A toy spider's head wears a hood in a second colour, which carries its three large eyes. The hood is set on the finished skull from above and bonded there. With x forward and z up from the leg axle's middle, the skull is 17 mm wide at its rear end, x = 18.7 mm, and 16.2 mm at x = 27 mm, and its top falls from z = 10.5 to 9.4 mm. It is widest at or below z = 0.6 mm. The body's front wall stands at x = 18.5 mm, and the fangs' roots rise to z = 2.1 mm beside the skull. Small eyes on the skull, 2.8 mm across, at x = 27.3 mm and 3.8 mm to each side, must stay visible. The only loads are children's fingers and falls from a table. The yearly number is 200,000.

To go on from above, the hood must end over the skull's widest line. Its lower edge is at z = 2.3 mm, which also clears the fangs' roots by 0.2 mm. The inside follows the skull with a gap of 0.04 mm for glue.

It is moulded in ABS, coloured through, so the second colour can't wear off. The skull narrows forward, so a core of its shape draws out to the rear. The outside is widest at x = 21.4 mm and falls away both ways from there, which lets the mould part on that line without slides. The wall is about 1.6 mm there and 0.8 to 1.2 mm at the edges. The eyes, though, are solid, 3 to 4 mm thick behind their lenses. They set the cooling time, and the thinner wall round them freezes first, so the lenses can sink. The first shots must show whether they do; if so, the lenses' hollows in the mould must be cut deeper by as much as the lenses sink. Core pins from the rear can't hollow the eyes, as they would break through the hood's rear edge, which is only 0.9 mm thick.

The eyes are short barrels that grow forward from the widest line, with domed lenses of 4.0 and 3.1 mm in raised rims, tilted up by 24 degrees. The front edge curves back between them and leaves the small eyes free.

The part in FreeCAD (millimetres):

```python
"""Hood. The silver hood with the three big eyes; it is set on the skull from above and bonded there."""

import math
import FreeCAD as App
import Part
from FreeCAD import Vector

DRAFT = 1.0
SKULL = [(18, 8.5, -1.2, 10.5, 0.6, 2.8), (21, 8.45, -2.2, 10.45, 0.3, 2.8), (24, 8.4, -2.8, 10.35, -0.3, 2.8), (27, 8.1, -3, 9.4, -1, 2.75),
         (29.5, 6.9, -2.9, 7.4, -1.2, 2.6), (31.2, 4.8, -2.6, 4.7, -1.3, 2.5), (32.1, 2.2, -2.3, 1.4, -1.5, 2.3)]
HOOD = [(18.7, 9.4, -4, 11.4, 0.5, 2.8), (19.8, 9.9, -4, 11.9, 0.5, 2.8), (21.4, 10.1, -4, 12.1, 0.5, 2.8), (23.5, 9.6, -4, 11.5, 0.5, 2.8), (27, 8.9, -4, 10.4, 0.5, 2.75)]
HOOD_WIDEST_X, HOOD_EDGE_Z, GLUE_GAP = 21.4, 2.3, 0.04
BROW = [(26, 11), (25.4, 7.4), (24.2, 5.8), (23, 3.8), (22.9, 1.5)]  # the hood's front edge: x, y
EYES = [((28.4, 8.2, 5.7), 6.4, 4.0, 24, 22, -80), ((27.8, 0, 10), 5.2, 3.1, 24, 0, 50)]  # centre, rim, lens, upward and outward angle, seam angle

ORIGIN, Y_AXIS, Z_AXIS = Vector(0, 0, 0), Vector(0, 1, 0), Vector(0, 0, 1)


def eased(rows, lead, count):
    """Rows at even steps, on curves through the given ones that never overshoot them; the first `lead` columns set the steps."""
    steps = [math.dist(a[:lead], b[:lead]) for a, b in zip(rows, rows[1:])]
    rates = [[(v - u) / h for u, v in zip(a, b)] for a, b, h in zip(rows, rows[1:], steps)]
    slopes = [rates[0], *([2 * p * q / (p + q) if p * q > 0 else 0 for p, q in zip(a, b)] for a, b in zip(rates, rates[1:])), rates[-1]]
    out = []
    for i in range(count):
        s, k = i * sum(steps) / (count - 1), 0
        while k < len(steps) - 1 and s > steps[k]:
            s, k = s - steps[k], k + 1
        t, h = s / steps[k], steps[k]
        out.append([(1 + 2 * t) * (1 - t) ** 2 * a + t * (1 - t) ** 2 * h * p + t * t * (3 - 2 * t) * b + t * t * (t - 1) * h * q
                    for a, b, p, q in zip(rows[k], rows[k + 1], slopes[k], slopes[k + 1])])
    return out


def spline(points, ways):
    """A cubic spline through eleven points at the parameters 0 to 10, with the given derivatives at its ends."""
    poles = [points[0], points[0] + ways[0] * (1 / 3), *points[1:-1], points[-1] - ways[1] * (1 / 3), points[-1]]
    weights = [(3, 7, 2), *[(2, 8, 2)] * 7, (2, 7, 3)]
    for _ in range(50):
        for k, (a, b, c) in enumerate(weights, 1):
            poles[k + 1] = (points[k] * 12 - poles[k] * a - poles[k + 2] * c) * (1 / b)
    curve = Part.BSplineCurve()
    curve.buildFromPolesMultsKnots(poles, [4, *[1] * 9, 4], [float(k) for k in range(11)], False, 3)
    return curve.toShape()


def section(x, half, bottom, top, mid, fullness):
    """An oval across X, widest at mid, from where both halves lean in by 1.5 times the draft."""
    edges = []
    for high in (top - mid, bottom - mid):
        lean = min(math.tan(math.radians(1.5 * DRAFT)) * abs(high), 0.6 * half)
        turns = [k * math.pi / 200 for k in range(201)]
        rise = [math.sin(t) ** (2 / fullness) if 0 < k < 200 else 0 for k, t in enumerate(turns)]
        fine = [Vector(x, (half - lean * r) * math.copysign(abs(math.cos(t)) ** (2 / fullness), math.cos(t)), mid + high * r) for t, r in zip(turns, rise)]
        run = [0.0]
        for a, b in zip(fine, fine[1:]):
            run.append(run[-1] + (b - a).Length)
        points = [fine[0]]
        for k in range(1, 10):
            s = run[-1] * k / 10
            i = sum(r <= s for r in run) - 1
            points.append(fine[i] + (fine[i + 1] - fine[i]) * ((s - run[i]) / (run[i + 1] - run[i])))
        points.append(fine[-1])
        ways = [Vector(0, -lean, way * high).normalize() * (run[-1] / 10) for way in (1, -1)]
        edges.append(spline(points, ways))
    return Part.Wire(edges)


def body(rows, count=18):
    """A smooth solid along X through rows (x, half width, bottom, top, widest line, fullness)."""
    return Part.makeLoft([section(*row) for row in eased(rows, 4, count)], True, False, False, 8)


def grown(rows, by):
    """The rows of a body that lies `by` outside the given one."""
    out = []
    for k, (x, half, bottom, top, mid, fullness) in enumerate(rows):
        a, b = rows[max(k - 1, 0)], rows[min(k + 1, len(rows) - 1)]
        side, under, over = (by * math.hypot(1, (b[i] - a[i]) / (b[0] - a[0])) for i in (1, 2, 3))
        out.append((x, half + side, bottom - under, top + over, mid, fullness))
    return out


def outline(points, corner=0.0, corners=()):
    """A flat face through the points; those numbered in corners are rounded."""
    ends, arcs = [], []
    for k, p in enumerate(points):
        if k not in corners:
            ends.append((p, p))
            arcs.append(None)
            continue
        a = (points[k - 1] - p).normalize()
        b = (points[(k + 1) % len(points)] - p).normalize()
        angle = a.getAngle(b) / 2
        reach = corner / math.tan(angle)
        middle = p + (a + b).normalize() * (corner / math.sin(angle) - corner)
        ends.append((p + a * reach, p + b * reach))
        arcs.append(Part.Arc(ends[-1][0], middle, ends[-1][1]).toShape())
    edges = []
    for k, arc in enumerate(arcs):
        edges.append(Part.LineSegment(ends[k - 1][1], ends[k][0]).toShape())
        if arc:
            edges.append(arc)
    return Part.Face(Part.Wire(edges))


def turned(profile, corner=0.0, corners=(), seam=50):
    """A solid of revolution about Z through points (r, z); the points numbered in corners are rounded."""
    face = outline([Vector(r, 0, z) for r, z in profile], corner, corners)
    return face.revolve(ORIGIN, Z_AXIS, 360).rotated(ORIGIN, Z_AXIS, seam)


def placed(shape, placement):
    return shape.transformed(placement.toMatrix())


def both_sides(shape):
    return [shape, shape.mirror(ORIGIN, Y_AXIS)]


def eye_barrel(centre, rim, lens, up, out, seam):
    """A barrel along X, with a slanted face that carries a domed lens in a rim."""
    x = centre[0]
    along = App.Placement(Vector(*centre), App.Rotation(Y_AXIS, 90))
    face = App.Placement(Vector(*centre), App.Rotation(Z_AXIS, out) * App.Rotation(Y_AXIS, 90 - up))
    r, back = rim / 2 - 0.15, HOOD_WIDEST_X - x
    part = placed(turned([(0, back - 2.4), (r - 1.5, back - 2.4), (r + 0.15, back), (r - 0.05, 4), (0, 4)], 1.5, (2,), seam), along)
    part = part.cut(placed(Part.makeCylinder(10, 10), face))
    slanted = max((f for f in part.Faces if isinstance(f.Surface, Part.Plane)), key=lambda f: f.CenterOfMass.x)
    part = part.makeFillet(0.45, slanted.Edges)
    part = part.cut(placed(turned([(0, -0.3), (lens / 2 - 0.3, -0.3), (lens / 2 + 0.4, 0.1), (0, 0.1)]), face))
    ball = placed(Part.makeSphere(0.85 * lens), App.Placement(Vector(0, 0, 0.45 - 0.85 * lens), App.Rotation(Y_AXIS, 90)))
    dome = ball.common(Part.makeCylinder((lens + 0.3) / 2, 2, Vector(0, 0, -0.5)))
    return part.fuse(placed(dome, face))


def hood_skin():
    front = [(35, -13), *((x, -y) for x, y in BROW), *BROW[::-1], (35, 13)]
    brow = outline([Vector(x, y, -6) for x, y in front], 0.4, range(len(front))).extrude(Vector(0, 0, 22))
    below = placed(Part.makeBox(40, 40, 10, Vector(-20, -20, -10)),
                   App.Placement(Vector(HOOD_WIDEST_X, 0, HOOD_EDGE_Z), App.Rotation(Y_AXIS, -DRAFT)))
    part = body(HOOD, 8).cut(brow).cut(below)
    for barrel in [*both_sides(eye_barrel(*EYES[0])), eye_barrel(*EYES[1])]:
        part = part.fuse(barrel)
    return part


def hood_room():
    return body(grown(SKULL, GLUE_GAP), 14)


result = hood_skin().cut(hood_room())
Part.show(result)
```
